- Closes the underside of a robot's hollow neck, which bends back from a column and carries a touch head.
- Datum: robot's centre, x forward, z from the floor.
- Column liner below: ends at z = 1,045, tray-side face at x = 202, 283 mm wide at its front edge.
- Neck shell: its edge rises at x = 222, leans back 35 degrees, and levels out at z = 1,219. It ends in a round tip at x = 66 with 95 mm corners, centred on x = 161, y = ±65.
- The shell's bosses end at (106, ±84, 1,222) and (184, ±104, 1,159). They take 4.2 mm thread-forming screws, driven upward and 10 degrees forward.
- A stop switch hangs inside down to z = 1,224 at x = 100; wires need room under it.
- Two frame uprights stand inside up to z = 1,080, from y = ±85 to ±125. Their tray-side faces lie at x = 205.
- It carries no load but hands and cleaning, over open food.
- 1,000 a year.

This is a shallow curved lid, moulded in ABS with a 3 mm wall. Its outer face continues the column liner at x = 202, follows the neck's lean and levels out at z = 1,213. Its inside there is at 1,216, which leaves 8 mm under the stop switch for wires. At the foot its inside is at x = 205 and lies flat against the uprights, so the wall can't grow inward there.

It meets the shell along the whole edge with a 0.3 mm seam, and ends in the same round tip.

The mould opens along the screws, 10 degrees forward of upright. With a straight upward pull the lowest part of the tray-side face, which stands upright, would have no draft; this way it has 10 degrees. The four screw wells also lie along the pull, so they need no slides.

Each well has a 9 mm bore that sinks the screw's head, and a 3 mm floor that bears on the shell's boss. The screws go in from below, out of sight of anyone standing at the robot.

The model, in CadQuery:

```python
"""Neck liner."""

from math import cos, radians, sin, sqrt, tan
import cadquery as cq

WALL = 3
SEAM = 0.3
DRAFT = 0.8  # degrees, on bosses and wells
WELL_D, WELL_BORE = 13.4, 9  # sunk seats of the cover screws
CLEAR = {3: 3.4, 4: 4.5, 5: 5.5, 6: 6.6, 8: 9}  # ISO 273 medium
COLUMN_SECTION, COLUMN_SEAM = (252, 122, 14, 25), 222
COLUMN_TOP = 1045
LINER_X, LINER_R, LINER_SLANT = 202, 8, 8
NECK_TIP = 66
NECK_TIP_R = 95
NECK_TIP_W = 320
NECK_SEAM = (COLUMN_SEAM, 78, 1219, 80, 55)
NECK_INNER = (LINER_X, 92, 1213, 70, 50)
NECK_PULL = 10  # degrees forward of upright
NECK_SCREWS = [(104, 84, 1213, 9, 15), (180, 104, 1135, 24, 25)]  # x, y, z, well depth, pilot depth
HEAD_X, HEAD_Z, HEAD_LEAN = 243, 1204, 35


def tiers(length, width, radius, rows, x=0):
    """A body of rounded plan through rows of (z, inset)."""
    plans = [
        cq.Sketch()
        .rect(length - 2 * inset, width - 2 * inset)
        .vertices()
        .fillet(radius - inset)
        .moved(cq.Location((x, 0, z)))
        for z, inset in rows
    ]
    return cq.Workplane().placeSketch(*plans).loft(ruled=True)


def peg(d, length):
    """A drafted boss or core pin: its small end on z = 0, its root below."""
    root = d / 2 + length * tan(radians(DRAFT))
    return cq.Workplane(obj=cq.Solid.makeCone(root, d / 2, length, pnt=cq.Vector(0, 0, -length)))


def well_bore(length, hole=CLEAR[4]):
    """What is taken out of a screw well, whose floor ends on z = 0."""
    screw = cq.Workplane().circle(hole / 2).extrude(WALL + 0.5, both=True)
    return peg(WELL_BORE, length).translate((0, 0, -WALL)).union(screw)


def half_width(section, x):
    """How far a section reaches to each side at x."""
    face, cy, r, slant = section
    ahead, a = x - (face - r), radians(slant)
    return cy + (sqrt(r * r - ahead * ahead) if ahead > r * sin(a) else (r - ahead * sin(a)) / cos(a))


def outline(section, z, back, way, wall=0):
    """A flat face, round corners and slanted cheeks that run to x = back; way -1 turns it to the rear."""
    face, cy, r, slant = section
    cx, r, a = face - r, r - wall, radians(slant)
    wide, corner = half_width((cx + r, cy, r, slant), back), (cx + r * sin(a), cy + r * cos(a))
    return (
        cq.Workplane(cq.Plane((0, 0, z), (way, 0, 0), (0, 0, 1)))
        .moveTo(cx + r, -cy)
        .lineTo(cx + r, cy)
        .tangentArcPoint(corner, relative=False)
        .lineTo(back, wide)
        .lineTo(back, -wide)
        .lineTo(corner[0], -corner[1])
        .tangentArcPoint((cx + r, -cy), relative=False)
        .close()
    )


def liner_section(section, seam, wall=WALL):
    """The black liner that closes the mouth of a white section."""
    face, cy, r, slant = section
    mouth = half_width((face - wall, cy, r - wall, slant), seam)
    return -LINER_X, mouth - half_width((-LINER_X, 0, LINER_R, LINER_SLANT), -seam), LINER_R, LINER_SLANT


def neck_line(x, depth, top, low_r, high_r, start=COLUMN_TOP, end=NECK_TIP - 20):
    """From the side: up the column, back behind the screen, and over to level."""
    lean = radians(HEAD_LEAN)
    reach = HEAD_X * cos(lean) + HEAD_Z * sin(lean) - depth
    low_z = (reach - x * cos(lean)) / sin(lean)
    high_x = (reach - top * sin(lean)) / cos(lean)
    # from each corner to the ends of its arc
    low = low_r * tan(lean / 2)
    high = high_r * tan((radians(90) - lean) / 2)
    return (
        cq.Workplane("XZ")
        .moveTo(x, start)
        .lineTo(x, low_z - low)
        .tangentArcPoint((x - low * sin(lean), low_z + low * cos(lean)), relative=False)
        .lineTo(high_x + high * sin(lean), top - high * cos(lean))
        .tangentArcPoint((high_x - high, top), relative=False)
        .lineTo(end, top)
    )


def under_neck(gap=0):
    """All on the liner's side of the neck's seam."""
    x, depth, top, low_r, high_r = NECK_SEAM
    rim = neck_line(x - gap, depth + gap, top - gap, low_r, high_r, 900, -100)
    return rim.lineTo(-100, 900).close().extrude(400, both=True)


def neck_tip(*rows):
    """The round end of the neck in plan; insets count from its outline at the seam."""
    return tiers(600, NECK_TIP_W, NECK_TIP_R, rows, NECK_TIP + 300)


def neck_liner_body(wall=0):
    section = outline(liner_section(COLUMN_SECTION, COLUMN_SEAM), COLUMN_TOP, -COLUMN_SEAM - 6, -1, wall)
    body = section.sweep(neck_line(*NECK_INNER).wire(), transition="transformed")
    return body.intersect(neck_tip((1000, wall + 9), (1260, wall)))


def neck_pull():
    return sin(radians(NECK_PULL)), 0, cos(radians(NECK_PULL))


def neck_screws():
    """Where each well of the liner meets its boss in the shell."""
    return [
        cq.Location(cq.Plane((x, s * y, z), (0, 1, 0), neck_pull())) * cq.Location((0, 0, well))
        for x, y, z, well, _ in NECK_SCREWS
        for s in (1, -1)
    ]


liner = neck_liner_body().intersect(under_neck(SEAM)).cut(neck_liner_body(WALL))

well_limit = neck_liner_body(WALL / 3)
for place in neck_screws():
    well = cq.Workplane(obj=peg(WELL_D, 40).val().moved(place))
    liner = liner.union(well.intersect(well_limit))
for place in neck_screws():
    liner = liner.cut(cq.Workplane(obj=well_bore(32).val().moved(place)))

result = liner
```
